- Second of four reduction stages between a small motor and a toy robot's wheel; it also drives an encoder disc. 300,000 a year, two in each robot.
- Datum: the gearbox's middle plane; positions along the steel pin, 1.5 mm across; mm.
- Driven by: a nylon pinion, 10 teeth, at 17.5 to 20.4, centre distance 10.1. Reduce 3:1.
- That pinion's own 32-tooth wheel ends at 17.5 and passes close by.
- Drives: a nylon wheel, 35 teeth, at 20.9 to 22.8, centre distance 11.35. Reduce 3.5:1.
- Teeth: module 0.5, 20°; 10-tooth pinions shifted +0.3, wheels −0.3.
- Encoder disc: at 23.25 to 25.4, bore 3.76 with a flat 1.53 from the axis.
- End stops: a rib at 18.1, between 1.3 and 3.3 from the axis, and the lid at 25.55.
- 625 rpm; 16 mN m with the motor stalled. Greased.

Both neighbours are nylon, so this gear is acetal: unlike plastics run together with less wear. Moulding makes wheel, pinion and hub in one piece.

The ratios give 30 teeth on the wheel and 10 on the pinion. The wheel is 1.9 mm wide and starts at 18.25, which leaves 0.75 to the 32-tooth wheel beside it. The gate sits on that face, and its vestige needs the room. It also lies outside the rib's track.

At stall the pinion pushes with 16 / 2.5 = 6.4 N. Over the 1.9 mm that mesh, with a tooth form factor of 0.25, that is 6.4 / (1.9 × 0.5 × 0.25) = 27 MPa, which acetal stands.

The hub is 3.8 mm across with one flat, so the disc turns with the gear. The bore is 1.65 on the 1.5 pin. The ends leave 0.15 mm of float on each side.

CAD program (CadQuery, mm):

```python
"""Second gear."""

import math
import cadquery as cq

LEAD_IN = 0.3
SIDES = (-1, 1)
PIN_D = 1.5
MODULE = 0.5
PINION = 10
TEETH = (32, 30, 35, 36)
SHIFT = 0.3
BORE_PLAY = 0.15
DECK_X = 14.9
CASE_X = 27
FACE_W = 2.3
FACE_PITCH = 2.65
PLANES = [DECK_X + 0.3 + k * FACE_PITCH for k in range(4)]
GATE_ROOM = 0.75
GEAR_FACES = [DECK_X + GATE_ROOM, PLANES[0] + FACE_W + GATE_ROOM, PLANES[1] + FACE_W + GATE_ROOM, CASE_X - GATE_ROOM]
DISC_X = 23.25
HUB_END = 25.4


def polar(length, angle):
    return length * math.cos(math.radians(angle)), length * math.sin(math.radians(angle))


def tan(angle):
    return math.tan(math.radians(angle))


def teeth(count, low, high):
    # Teeth of 20 degrees, pinions shifted out and wheels in; each involute flank is drawn as one arc
    shift, addendum, dedendum = (SHIFT, 1.22, 1.05) if count == PINION else (-SHIFT, 0.9, 1.55)
    pitch = MODULE * count / 2
    base, tip, root = pitch * math.cos(math.radians(20)), pitch + MODULE * addendum, pitch - MODULE * dedendum

    def involute(r):
        a = math.acos(min(base / r, 1))
        return math.tan(a) - a

    def half(r):
        return math.degrees((math.pi / 2 + 2 * shift * tan(20)) / count + involute(pitch) - involute(r))

    step = 360 / count
    radii = (base, 0.55 * base + 0.45 * tip, tip)
    profile = cq.Workplane("XY", origin=(0, 0, low)).moveTo(*polar(root, -half(root)))
    for k in range(count):
        up, down = ([polar(r, k * step + s * half(r)) for r in radii] for s in SIDES)
        if k:
            profile = profile.lineTo(*polar(root, k * step - half(root)))
        profile = (
            profile.lineTo(*up[0])
            .threePointArc(up[1], up[2])
            .lineTo(*down[2])
            .threePointArc(down[1], down[0])
            .lineTo(*polar(root, k * step + half(root)))
        )
    return profile.close().extrude(high - low)


def flatted_hub():
    hub = cq.Workplane("XY", origin=(0, 0, DISC_X)).circle(3.8 / 2).extrude(HUB_END - DISC_X)
    flat = cq.Workplane("XY").box(6.55, 10, 30, centered=(False, True, False)).translate((1.55 - 6.55, 0, 0))
    return hub.intersect(flat)


gear = (
    teeth(TEETH[1], GEAR_FACES[1], PLANES[1] + FACE_W)
    .union(teeth(PINION, PLANES[1] + FACE_W, DISC_X))
    .union(flatted_hub())
)

# The pin bore, with its lead-in
gear = gear.faces("<Z").workplane(origin=(0, 0, 0)).hole(PIN_D + BORE_PLAY)
gear = (
    gear.faces("<Z")
    .edges(cq.selectors.NearestToPointSelector((0, 0, GEAR_FACES[1])))
    .chamfer(LEAD_IN)
)

result = gear
```
